One side of a robot's wrist pivots on this part, and a 10 mm drive shaft spins through its middle. The datum is the face it bolts against, a shimmed round ear with a 26 mm bore and four M4 threads on a 44 mm circle. A 60 × 78 × 10 mm bearing, whose outer ring belongs to the forearm, sits 8 to 18 mm out from that face. The shaft runs in two 10 × 22 × 6 mm bearings: one ends 4 mm inside the ear, the other 21 mm outside, and a pulley's hub begins at 22.5 mm. Expect about 0.5 kN of radial load in fast moves. Output is 600 wrists a year.

Everything here is round about one axis, and three bearings depend on it, so the part is turned from C45.

Outside, a 60 mm journal carries the large bearing with a 0.01 mm press. A 65 mm collar stops its inner ring, and is small enough to stay clear of the outer one. A 26 mm spigot, 5 mm long and 0.04 mm loose, centres the part in the ear.

Inside, a 22 mm seat at each end takes a shaft bearing, with a 19 mm bore between as the shoulder for both. Their centres are 19 mm apart, as far as the given ends allow, which best steadies a shaft with a pulley overhung on it.

Four M4 screws pass through the solid ring between seats and journal. Their heads lie in counterbores 4.5 mm deep, 0.5 mm below the end face, so the pulley turns 1.5 mm away from a flush surface.

The model, in CadQuery:

```python
"""Trunnion cartridge, along z from the wrist's centre: the face against the shimmed ear lies at z = -80, and the pulley's end points toward -z."""

import cadquery as cq

PRESS, SEAT_PLAY = 0.01, 0.02  # ball bearings: the inner ring is tight on its journal (k5), the outer ring slides into its seat (H7)
TURNED_PLAY = 0.04
LEAD_IN = 0.8  # chamfer at the mouth of a fit
CORNERS = (45, 135, 225, 315)
NEAR_BEARING_Y = -88
NEAR_EAR_Y = -80
INPUT_BEARINGS = (-82, -95)
CARTRIDGE_END, CARTRIDGE_CIRCLE = -101, 44
CLEARANCE = {3: 3.4, 4: 4.5, 5: 5.5, 6: 6.6, 8: 9, 10: 11}

JOURNAL_60 = (60 + PRESS) / 2
CARTRIDGE_NOSE, CARTRIDGE_SPIGOT, CARTRIDGE_SINK = NEAR_EAR_Y + 5, 26 - TURNED_PLAY, 4.5
CARTRIDGE_OUTSIDE = [
    (32, CARTRIDGE_END),
    (32.5, CARTRIDGE_END + 0.5),
    (32.5, NEAR_BEARING_Y - 10),
    (JOURNAL_60, NEAR_BEARING_Y - 10),
    (JOURNAL_60, NEAR_EAR_Y - LEAD_IN),
    (30 - LEAD_IN, NEAR_EAR_Y),
    (CARTRIDGE_SPIGOT / 2, NEAR_EAR_Y),
    (CARTRIDGE_SPIGOT / 2, CARTRIDGE_NOSE - 0.5),
    (CARTRIDGE_SPIGOT / 2 - 0.5, CARTRIDGE_NOSE),
]
SEAT_22 = (22 + SEAT_PLAY) / 2
CARTRIDGE_INSIDE = [
    (11.5, CARTRIDGE_NOSE),
    (SEAT_22, CARTRIDGE_NOSE - 0.5),
    (SEAT_22, INPUT_BEARINGS[0]),
    (9.5, INPUT_BEARINGS[0]),
    (9.5, INPUT_BEARINGS[1]),
    (SEAT_22, INPUT_BEARINGS[1]),
    (SEAT_22, CARTRIDGE_END + 0.5),
    (11.5, CARTRIDGE_END),
]

cartridge = (
    cq.Workplane("XZ")
    .polyline(CARTRIDGE_OUTSIDE + CARTRIDGE_INSIDE)
    .close()
    .revolve(360, (0, 0), (0, 1))
    .faces("<Z")
    .workplane(origin=(0, 0, CARTRIDGE_END))
    .polarArray(CARTRIDGE_CIRCLE / 2, CORNERS[0], 360, len(CORNERS))
    .cboreHole(CLEARANCE[4], 8, CARTRIDGE_SINK)
)

result = cartridge
```
